A drone's landing leg is raised by a servo through crank and link. Down, the crank rests past dead centre. This bracket joins crank, leg hinge and airframe. Datum: the hinge axis, x outward, y up.

- Hinge: 14 mm shaft in a pressed bush, 16 mm outside.
- Crank axis (−63.7, −24): pressed bush, 22 mm outside.
- Crank stops: 4 mm steel dowels at (−79.7, −10.4) and (−46.1, −12.4).
- Servo: M3 screws at x = −77.7 and −29.7, y = −19 and −29.
- Airframe: a vertical face at x = −10, from y = 15 to 42, with M4 screws entering at y = 21 and 35.
- A hard landing turns the leg outward with 83 N m; the link then pulls the crank toward the hinge with 2.3 kN. None of it may reach the servo.
- 400 a year.

The link's pull has to run from crank to hinge and airframe without passing the servo. So both bushes and both stop dowels sit in one 8 mm plate, and their distances come from one set-up. The servo is only screwed to that plate.

The 83 N m leave through the two M4 screws, on average 28 mm above the hinge: 83 / 0.028 = 3.0 kN between them. They enter the plate's edge in threads 11 mm deep.

Between hinge and crank the plate is 26.5 mm high under the window. Less the two servo holes that is about 164 mm², and the direct load is only 14 MPa. Bending counts for more. The screws' 3.0 kN acts 28 mm above the neck between window and hinge bore, which is 14 mm wide at y = 0. If that neck took all 83 N m alone, its 8 × 14² / 6 = 261 mm³ would see 318 MPa, and 6061-T6 yields at 240 MPa. So the limb beyond the window has to help. The two stand 30 mm apart there: the limb pulls and the neck pushes with 83 / 0.030 = 2.8 kN, which is 25 MPa in the neck. Higher up they draw together, and this pair of forces no longer quite matches the screws' moment. Less than 20 N m is left over, at most 77 MPa more if the neck takes it alone. That makes some 100 MPa, so 6061-T6 will do. A triangular window lightens the middle and leaves two limbs running up to the screws.

I mill outline, window and bores from one side, turn the piece over to face it, and drill the edge holes in a jig. The dowel holes are 3.97 mm, for a driven fit.

The part in OpenSCAD (millimetres):

```openscad
// Servo mount. Ties the crank's bush to the hinge shaft, so that no landing load reaches the servo.
// Holes of a standard servo, 48 x 10; x is outward, y up.

$fn = 96;
eps = 0.01;

PITCH = 0.7;
LOW_Z = 593;
HINGE_Z = 551;
BUSH_D = 16;
BRIDGE_T = 20;
EYE = 11;
DOWEL_HOLE = 3.97;
BRIDGE_TOP = LOW_Z - HINGE_Z;
MOUNT_T = 8;
MOUNT_BOLTS = [21, 35];
CRANK = 22;
LINK = 73;
LEVER = 36;
CRANK_ANGLE = 165;
LEVER_ANGLE = -112;
CRANK_W = 14;
STOP_D = 4;
STOP_R = 19;
PAST_CENTRE = 4;
SERVO_Z = -24;
SERVO_BOLTS = [for (x = [-24, 24], y = [-5, 5]) [x - 10, y]];
JOURNAL = 20;

function polar(r, angle) = r * [cos(angle), sin(angle)];
function unit(v) = v / norm(v);
function xy(c) = [c[0], c[1]];

// The points of a corner, rounded by r, between its neighbours.
function turn(before, here, after, r) =
    r == 0 ? [here] :
    let (
        u = unit(before - here),
        v = unit(after - here),
        half = acos(u * v) / 2,
        centre = here + unit(u + v) * r / sin(half),
        from = here + u * r / tan(half) - centre,
        start = atan2(from[1], from[0]),
        sweep = sign(u[1] * v[0] - u[0] * v[1]) * (180 - 2 * half),
        steps = max(2, ceil($fn * abs(sweep) / 360))
    )
    [for (i = [0 : steps]) centre + polar(r, start + sweep * i / steps)];

// A face through corners [x, y] or [x, y, radius].
module outline(corners) {
    n = len(corners);
    polygon([
        for (k = [0 : n - 1])
            let (c = corners[k])
            each turn(xy(corners[(k + n - 1) % n]), xy(c), xy(corners[(k + 1) % n]),
                      len(c) > 2 ? c[2] : 0)
    ]);
}

module holes(d, points) {
    for (p = points) translate(p) circle(d = d);
}

// Holes from the points along -x.
module drill(d, points, depth) {
    for (p = points)
        translate(p + [eps, 0, 0])
            rotate([0, -90, 0])
                cylinder(d = d, h = depth + eps);
}

// Blind threads, with the core hole three pitches deeper.
module tap(d, points, depth) {
    drill(d, points, depth);
    drill(d - PITCH, points, depth + 3 * PITCH);
}

LEVER_PIN = polar(LEVER, LEVER_ANGLE);
CRANK_ARM = polar(CRANK, CRANK_ANGLE);
SERVO_Y = LEVER_PIN[0] - sqrt(pow(LINK, 2) - pow(LEVER_PIN[1] - SERVO_Z - CRANK_ARM[1], 2)) - CRANK_ARM[0];
SERVO_AT = [SERVO_Y, SERVO_Z];
SERVO_POINTS = [for (b = SERVO_BOLTS) [SERVO_Y - b[0], SERVO_Z + b[1]]];
IN_LINE = atan2(-SERVO_Z, -SERVO_Y)
    - acos((pow(norm(SERVO_AT), 2) + pow(CRANK + LINK, 2) - pow(LEVER, 2)) / (2 * norm(SERVO_AT) * (CRANK + LINK)));
CRANK_TURN = round(360 - CRANK_ANGLE + IN_LINE + PAST_CENTRE);

module crank_stops() {
    for (stop = [[-1, 0], [1, CRANK_TURN]])
        translate(SERVO_AT)
            rotate(CRANK_ANGLE + stop[1])
                translate([STOP_R, stop[0] * ((CRANK_W + STOP_D) / 2 + 0.02)])
                    circle(d = DOWEL_HOLE);
}

edge = -BRIDGE_T / 2;
back = SERVO_Y - 22;
nose = EYE + 0.5;

module mount() {
    difference() {
        linear_extrude(height = MOUNT_T, center = true)
            difference() {
                outline([
                    [edge, BRIDGE_TOP - 1],
                    [edge - 14, BRIDGE_TOP - 1, 3],
                    [SERVO_Y + 8, -4, 10],
                    [back, -4, 5],
                    [back, SERVO_Z - 14.5, 10],
                    [SERVO_Y + 38, SERVO_Z - 14.5, 12],
                    [nose, -6, 10],
                    [nose, nose, 9],
                    [edge, nose, 2.2]
                ]);
                outline([[edge - 17, 28, 3.5], [edge - 10, -12, 3.5], [SERVO_Y + 22, -12, 3.5]]);
                holes(BUSH_D, [[0, 0]]);
                holes(JOURNAL + 2, [SERVO_AT]);
                holes(3, SERVO_POINTS);
                crank_stops();
            }
        tap(4, [for (y = MOUNT_BOLTS) [edge, y, 0]], 11);
    }
}

mount();
```
